The rear half of a toy robot's pelvis closes over both hip bearings. From the hip axis and the split plane: each leg has a 20 mm journal, and a stop peg 14.8 mm below the axis, 6 mm long and 4.4 mm high, that must be halted at 12°. A 30 N push at the ankle puts about 220 N on that peg. The legs' shoulders are 39.6 mm apart. The front half has screw bosses 14 mm up, 6 mm either side, ending 6 mm ahead of the plane. A strut bar seats 22 mm behind the plane, 4 mm below the axis, on a flat face 8.4 mm high, with screws from inside at 6 mm and 3.6 mm pegs at 14 mm each side. The torso clamps the pelvis 29 mm either side, 22 mm up, its rear bosses 1.8 mm behind the plane. Push rods, with inner faces 11.9 mm from the middle, sit on pins 12 mm behind the axis and mustn't slip inward. Wires and rods leave upward. Need: 30,000 a year.

The split through the hip axis lets the legs be laid in and then covered, so each bearing is half a 20.3 mm bore in this piece. It is moulded in ABS, 39 mm wide to fit between the legs, with 2 mm walls.

A window below each bearing ends 6.1 mm behind the plane, where the peg meets solid side wall at 12°. The 220 N bears on no more than the wall's thickness, so this spot needs a test.

Two long screw tubes reach forward over the front half's bosses. The rear wall has clearance holes for the bar's screws and 3.7 mm holes for its pegs, which take the sideways load off the screws. The bar's face reaches 8.2 mm below the axis, so the wall stays flat down to 8.7 mm below it, over the bar's whole width, and only then curves forward. A curve that began 3 mm below the axis would leave a gap of 0.4 mm at the face's lower edge, and the screws would tip the bar. Ears 1.8 mm thick fill the space to the torso's rear bosses.

A rib beside each push rod stands 0.45 mm from it. Its slanted tip pushes the rod home as the halves close. The top is open for rods and wires.

The model, in CadQuery:

```python
"""Pelvis rear.

x runs to the robot's left, y to its back from the split plane, z up from the floor; the hip axis lies at z = 151.
"""

from math import acos, cos, radians, sin, tan
import cadquery as cq

WALL = 2.0
CLEAR_D = 2.7
BOSS_D, WELL_D, WELL_BORE, WELL_FLOOR = 5.0, 7.6, 5.0, 1.6
HIP = (0, 151)
STRUT_TOP = (27, 147)
STRIDE = 12
WAIST_SCREWS = [(-29, 173), (29, 173)]
CRANK_R = 12
PELVIS = [(0, 128.6, 60), (19.5, 132, 3), (19.5, 178), (-19.5, 178), (-19.5, 132, 3)]
PELVIS_Y = 22
PELVIS_SCREWS = [(-6, 165), (6, 165)]
BAR_SCREWS, BAR_SEAT = [(-6, STRUT_TOP[1]), (6, STRUT_TOP[1])], 19.4
BAR_PEGS, BAR_PEG_D = [(-14, STRUT_TOP[1]), (14, STRUT_TOP[1])], 3.6
JOURNAL_D = 20
HIP_STOP_R, HIP_STOP = 14.8, (6, 4.4)  # a peg under the journal
ROD_X = (11.9, 14.1)
ROOT_Y = PELVIS_Y - 1.3  # bosses and ribs end here, inside the rear wall


def inset(outline, by):
    """The convex, counter-clockwise outline with its edges moved inward."""
    points = [cq.Vector(p[0], p[1]) for p in outline]
    moved = []
    for i, p in enumerate(points):
        a, b = (p - points[i - 1]).normalized(), (points[(i + 1) % len(points)] - p).normalized()
        q = p + (b - a) * (by / a.cross(b).z)
        r = outline[i][2] if len(outline[i]) > 2 else 0
        moved.append((q.x, q.y, max(r - by, 0.3) if r else 0))
    return moved


def contour(work, outline):
    """The outline, drawn on a workplane with lines and corner arcs."""
    points, corners = [cq.Vector(p[0], p[1]) for p in outline], []
    for i, p in enumerate(points):
        r = outline[i][2] if len(outline[i]) > 2 else 0
        a, b = (points[i - 1] - p).normalized(), (points[(i + 1) % len(points)] - p).normalized()
        half = acos(a.dot(b)) / 2
        corner = (p + a * (r / tan(half)), p + (a + b).normalized() * (r / sin(half) - r), p + b * (r / tan(half))) if r else (p,)
        corners.append([(q.x, q.y) for q in corner])
    work = work.moveTo(*corners[0][-1])
    for corner in corners[1:] + corners[:1]:
        work = work.lineTo(*corner[0])
        if len(corner) > 1:
            work = work.threePointArc(corner[1], corner[2])
    return work.close()


def pelvis(t=0.0):
    """The body of the pelvis behind the split plane, with its faces moved inward by t."""
    y0, y1 = (-1 if t else 0), PELVIS_Y - t
    front = inset(PELVIS, t)
    back = inset(front, (y1 - y0) * tan(radians(0.7)))
    block = cq.Solid.makeLoft(
        [contour(cq.Workplane("XZ", origin=(0, y, 0)), outline).val() for y, outline in ((y0, front), (y1, back))],
        True,
    )
    # flat behind as far down as the strut bar's seat
    side = [(-5, 127.5), (PELVIS_Y - 2.5, 127.5, 7), (PELVIS_Y + 0.01, 139, 30), (PELVIS_Y + 0.01, 200), (-5, 200)]
    rounding = contour(cq.Workplane("YZ", origin=(-30, 0, 0)), inset(side, t + 0.02)).extrude(60)
    return cq.Workplane(obj=block).intersect(rounding)


def spun(at, profile):
    """A profile of corners (r, y), revolved about the line along y through a point (x, z)."""
    return cq.Workplane("XY").polyline(profile).close().revolve(360, (0, 0, 0), (0, 1, 0)).translate((at[0], 0, at[1]))


def post(at, d, y0, y1, draft=0.6):
    """A round post of diameter d at y0, widening toward y1 by the draft."""
    return spun(at, [(0, y0), (d / 2, y0), (d / 2 + (y1 - y0) * tan(radians(draft)), y1), (0, y1)])


def well_bore(at, seat, length=52):
    """The way in for a screw and its head, with a socket for the boss."""
    floor, r = seat + WELL_FLOOR, WELL_BORE / 2
    return spun(at, [
        (0, seat - 1.1), (2.8, seat - 1.1), (2.6, seat), (CLEAR_D / 2, seat),
        (CLEAR_D / 2, floor), (r, floor), (r + length * tan(radians(0.6)), floor + length), (0, floor + length),
    ])


def rod_keeper(tip, z, height):
    """A rib of a rear shell that keeps a push rod on its pin. Its slanted tip, at y = tip, pushes the rod home as the shell goes on."""
    face = ROD_X[0] - 0.45
    length = ROOT_Y - (tip - 1)
    grow = 2 * length * tan(radians(0.5))
    rib = (
        cq.Workplane("XZ", origin=(face - 0.7, tip - 1, z))
        .rect(1.4, height)
        .workplane(offset=-length)
        .rect(1.4 + grow, height + grow)
        .loft(ruled=True)
    )
    slant = (
        cq.Workplane("XY", origin=(face, tip, z))
        .polyline([(-1.6, -2), (1.6, -2), (1.6, 2)])
        .close()
        .extrude(height, both=True)
    )
    return rib.cut(slant)


# ears under the torso's screws
ears = cq.Workplane("XZ").pushPoints([(-25.9, 172.9), (25.9, 172.9)]).rect(15, 9).extrude(-1.8)
body = pelvis().union(ears).cut(pelvis(WALL))

# the bearings of the legs' journals
body = body.cut(cq.Workplane("YZ", origin=(-21, 0, 0)).center(*HIP).circle((JOURNAL_D + 0.3) / 2).extrude(42))

# the windows that end the stride
(length, width), end = HIP_STOP, radians(STRIDE)
reach = HIP_STOP_R * sin(end) + (length - width) / 2 * cos(end) + width / 2 + 0.03
narrow = 2 * reach * tan(radians(0.6))
window = (
    cq.Workplane("XZ", origin=(19, 0, HIP[1] - HIP_STOP_R + 0.25))
    .rect(4.2, width + 1.1)
    .workplane(offset=-reach)
    .rect(4.2 - narrow, width + 1.1 - narrow)
    .loft(ruled=True)
)
body = body.cut(window).cut(window.mirror("YZ"))

# the way up for rods and wires
body = body.cut(
    cq.Workplane("XY", origin=(0, 0, 175))
    .polyline([(-15.6, 0), (-15.3, -12), (15.3, -12), (15.6, 0), (15.3, 14), (-15.3, 14)])
    .close()
    .extrude(4)
)
body = body.cut(cq.Workplane("XZ", origin=(0, 2, 0)).pushPoints(WAIST_SCREWS).circle(CLEAR_D / 2).extrude(4))

# rod keepers, screw wells and the bosses of the strut bar
keeper = rod_keeper(CRANK_R - 3.4, HIP[1], 10)
body = body.union(keeper).union(keeper.mirror("YZ"))
for p in PELVIS_SCREWS:
    body = body.union(post(p, WELL_D, -7, ROOT_Y))
for p in BAR_SCREWS:
    body = body.union(post(p, BOSS_D, BAR_SEAT, ROOT_Y))

for p in PELVIS_SCREWS:
    body = body.cut(well_bore(p, -6))
rear = cq.Workplane("XZ", origin=(0, 23, 0))
body = body.cut(rear.pushPoints(BAR_SCREWS).circle(CLEAR_D / 2).extrude(4))
body = body.cut(
    cq.Workplane("XZ", origin=(0, 23, 0)).pushPoints(BAR_PEGS).circle((BAR_PEG_D + 0.1) / 2).extrude(4)
)

result = body
```
